This block holds a bearing insert on a machine frame, with the insert's centre 49.2 mm above the frame, and two M14 bolts with 28 mm washers hold it down, 137 mm apart and each up to 2 mm off along that line and 1 mm across. The insert's steel outer ring is an 80 mm sphere, 21 mm wide, which must swivel 4 degrees, stay where it's put from -15 to 80 °C and be replaceable; its inner ring, 52 mm in diameter, reaches 30.2 mm to the front and 19 mm to the rear, and it takes grease through a groove 1.5 mm wide, 6 mm in front of centre, at up to 1.5 degrees of tilt. Loads are 15 kN down, 7.5 kN up and 3 kN along the shaft, the room is 205 x 60 x 125 mm, and we need 200,000 a year.

The seat must keep its grip on a steel sphere at 80 °C. Aluminium would open by about 0.05 mm, so this is cast iron, moulded in green sand and parted across the middle of the seat, with 1.5 degrees of draft.

The seat is 23 mm wide and bored 0.005 mm under the sphere. Two slots in the rear mouth, 28 mm high, let the ring in edgewise, so no cap is needed. They lie at the sides, where the vertical loads don't press. A rib 24 mm wide under the seat stands on the frame and takes the 15 kN directly.

The bolt slots are 17 x 21 mm. The flanks are hollowed above the feet, because a solid flank would foul the washers. Slots and hollows lie across the mould's draw, so a sand core at each end forms them. A groove 2 mm wide in the seat faces the ring's groove and still overlaps it at 2 degrees. An M6 port in the 10 mm thick crown feeds it. The crown is the weak place under upward load and needs a test.

CAD program (build123d, mm):

```python
"""Housing."""

import math
from build123d import *

AXIS_HEIGHT = 49.2
BASE_LENGTH, BASE_WIDTH, FOOT_HEIGHT = 184, 54, 18
BOLT_SPACING, SLOT_LENGTH, SLOT_WIDTH = 137, 21, 17  # for M14 bolts
PAD_LENGTH, ARCH_STEP, ARCH_HEIGHT = 53, 1.5, 3.5
RIB_WIDTH = 24  # under the seat, flush with the pads: it passes the load straight into the frame
CROWN_D, BODY_WIDTH = 100, 44  # the body is this wide where it leaves the feet
FACE_LEAN, FLANK_LEAN, DRAFT = 5, 10, 1.5  # the draft runs both ways from the plane of the balls
DECK_WIDTH = 30  # the feet are flat over this width, for the bolts' washers
HOLLOW_FLOOR, HOLLOW_WIDTH, HOLLOW_R = 49, 24, 4.5  # between the ribs of each flank
BODY_R, EDGE_R, CORNER_R, ROOT_R = 3, 2, 3, 3
SPHERE_D = 80
SEAT_WIDTH, SEAT_GRIP = 23, 0.005  # seat and insert are gauged and paired to a grip of 0 to 0.01, which swivels at about 20 N m
MOUTH_D, MOUTH_AT = 82, 18  # the mouths' cone starts from this size in the plane of the balls, and their flare meets it here
LOADING_WIDTH = 28  # two slots in the rear mouth, at the unloaded sides, as far as the plane of the balls
GREASE_AT = -6  # grooves and holes, from the plane of the balls
SEAT_GROOVE_WIDTH, SEAT_GROOVE_D = 2, 81.5
NIPPLE_AT = -3.8  # the port ends within the groove, so that the tilted ring still covers it
SPOT_D, SPOT_HEIGHT = 10, 98.8  # the nipple's seat
GREASE_NIPPLE_D = 6  # thread, major diameter
SEAT_D = SPHERE_D - SEAT_GRIP
SEAT_EDGE_R = math.sqrt(SEAT_D**2 - SEAT_WIDTH**2) / 2
CENTRE = (0, 0, AXIS_HEIGHT)
ON_FLOOR = (Align.CENTER, Align.CENTER, Align.MIN)


def tan(degrees):
    return math.tan(math.radians(degrees))


def polar(radius, degrees):
    return radius * math.cos(math.radians(degrees)), radius * math.sin(math.radians(degrees))


def make_feet():
    """The rear half of the base, as a plain bar."""
    with BuildPart() as feet:
        with BuildSketch(Plane.XZ):
            edge = FOOT_HEIGHT - (BASE_WIDTH - DECK_WIDTH) / 2 * tan(DRAFT)
            Polygon((0, 0), (BASE_WIDTH / 2, 0), (BASE_WIDTH / 2, edge), (DECK_WIDTH / 2, FOOT_HEIGHT), (0, FOOT_HEIGHT), align=None)
        extrude(amount=BASE_LENGTH, both=True)
        with BuildSketch() as plan:
            Trapezoid(BASE_LENGTH, BASE_WIDTH / 2, 90 - DRAFT, rotation=-90, align=(Align.CENTER, Align.MIN))
            fillet(plan.vertices().group_by(Axis.X)[-1], CORNER_R)
        extrude(amount=CROWN_D, mode=Mode.INTERSECT)
        fillet([e for e in feet.edges() if e.center().Z > FOOT_HEIGHT - 1 and (e.center().X > DECK_WIDTH / 2 + 1 or abs(e.center().Y) > 1)], EDGE_R)
    return feet.part


def make_housing_body():
    """The iron outside: two feet, and the ring with its ribbed flanks. The rear half is drawn and mirrored."""
    with BuildPart() as body:
        with BuildSketch(Plane.YZ):
            y, rise = polar(CROWN_D / 2, FLANK_LEAN)
            z, root = AXIS_HEIGHT + rise, FOOT_HEIGHT - ROOT_R
            toe = y + (z - root) * tan(FLANK_LEAN)
            with BuildLine():
                Polyline((-y, z), (-toe, root), (toe, root), (y, z))
                ThreePointArc((y, z), (0, AXIS_HEIGHT + CROWN_D / 2), (-y, z))
            make_face()
        extrude(amount=BASE_WIDTH / 2, taper=DRAFT)
        split(bisect_by=Plane((BODY_WIDTH / 2, 0, FOOT_HEIGHT), z_dir=(-1, 0, -tan(FACE_LEAN))))
        fillet([e for e in body.edges() if e.center().Z > FOOT_HEIGHT and e.center().X > 1], BODY_R)

        with BuildSketch(Plane.XY.offset(root)):
            with GridLocations(0, 2 * HOLLOW_FLOOR + HOLLOW_WIDTH, 1, 2):
                RectangleRounded(HOLLOW_WIDTH, HOLLOW_WIDTH, HOLLOW_R)
        extrude(amount=CROWN_D, taper=-DRAFT, mode=Mode.SUBTRACT)
        fillet([e for e in body.edges(Select.NEW) if e.center().Z > FOOT_HEIGHT and e.center().X > 1], EDGE_R)

        add(make_feet())
        fillet([e for e in body.edges(Select.NEW) if e.center().X > 1], ROOT_R)
        mirror(about=Plane.YZ)
    return body.part


def make_housing_room(stock=0):
    """The cast passage through the ring: a throat with so much stock, two flared mouths and the loading slots."""
    mouth_r, end_r = (MOUTH_D / 2 + x * tan(DRAFT) for x in (MOUTH_AT, BASE_WIDTH))
    flare = (MOUTH_AT - SEAT_WIDTH / 2) / (mouth_r - SEAT_EDGE_R)
    throat, throat_r = SEAT_WIDTH / 2 - stock * flare, SEAT_EDGE_R - stock
    with BuildPart() as room:
        with BuildSketch(Plane.YZ.offset(BASE_WIDTH)) as slots:
            with Locations((0, AXIS_HEIGHT)):
                Circle(end_r)
                Rectangle(CROWN_D, LOADING_WIDTH + 2 * BASE_WIDTH * tan(DRAFT), mode=Mode.INTERSECT)
            fillet(slots.vertices(), HOLLOW_R)
        extrude(amount=-BASE_WIDTH, taper=DRAFT)
        fillet(room.faces().sort_by(Axis.X)[0].edges(), EDGE_R)
        with BuildSketch(Plane.XY.offset(AXIS_HEIGHT)):
            half = [(throat, throat_r), (MOUTH_AT, mouth_r), (BASE_WIDTH, end_r), (BASE_WIDTH, 0)]
            Polygon(*half[::-1], (0, throat_r - throat * tan(DRAFT)), *[(-x, r) for x, r in half], align=None)
        revolve(axis=Axis(CENTRE, (1, 0, 0)))
    return room.part


def make_housing_relief():
    """The arch in each side of the base, as deep as the rib."""
    pad, below = BASE_LENGTH / 2 - PAD_LENGTH, 2 * ROOT_R
    with BuildPart() as relief:
        with BuildSketch(Plane.YZ.offset(BASE_WIDTH / 2)) as arch:
            with BuildLine():
                Polyline((pad - ARCH_STEP, ARCH_STEP), (pad + below, -below), (-pad - below, -below), (ARCH_STEP - pad, ARCH_STEP))
                ThreePointArc((ARCH_STEP - pad, ARCH_STEP), (0, ARCH_HEIGHT), (pad - ARCH_STEP, ARCH_STEP))
            make_face()
            fillet(arch.vertices().group_by(Axis.Y)[-1], HOLLOW_R)
        extrude(amount=(RIB_WIDTH - BASE_WIDTH) / 2, taper=DRAFT)
        fillet([e for e in relief.faces().sort_by(Axis.X)[0].edges() if e.center().Z > -ROOT_R], ROOT_R)
        mirror(about=Plane.YZ)
    return relief.part


def make_bolt_slots():
    with BuildPart() as slots:
        with BuildSketch():
            with GridLocations(0, BOLT_SPACING, 1, 2):
                SlotOverall(SLOT_LENGTH, SLOT_WIDTH, rotation=90)
        extrude(amount=FOOT_HEIGHT + ROOT_R, taper=-DRAFT)
    return slots.part


with BuildPart() as housing:
    add(make_housing_body())
    add([make_housing_room(), make_housing_relief(), make_bolt_slots()], mode=Mode.SUBTRACT)
    with BuildSketch(Plane.XY.offset(AXIS_HEIGHT)):  # spherical seat and grease groove
        Circle(SEAT_D / 2)
        Rectangle(SEAT_WIDTH, SEAT_D, align=(Align.CENTER, Align.MIN), mode=Mode.INTERSECT)
        with Locations((GREASE_AT, 0)):
            Rectangle(SEAT_GROOVE_WIDTH, SEAT_GROOVE_D / 2, align=(Align.CENTER, Align.MIN))
    revolve(axis=Axis(CENTRE, (1, 0, 0)), mode=Mode.SUBTRACT)
    with Locations((NIPPLE_AT, 0, SPOT_HEIGHT)):  # nipple port, M6 x 1
        Cylinder(SPOT_D / 2, SPOT_D, align=ON_FLOOR, mode=Mode.SUBTRACT)
        Hole(GREASE_NIPPLE_D / 2, SPOT_HEIGHT - AXIS_HEIGHT)

result = housing.part
```
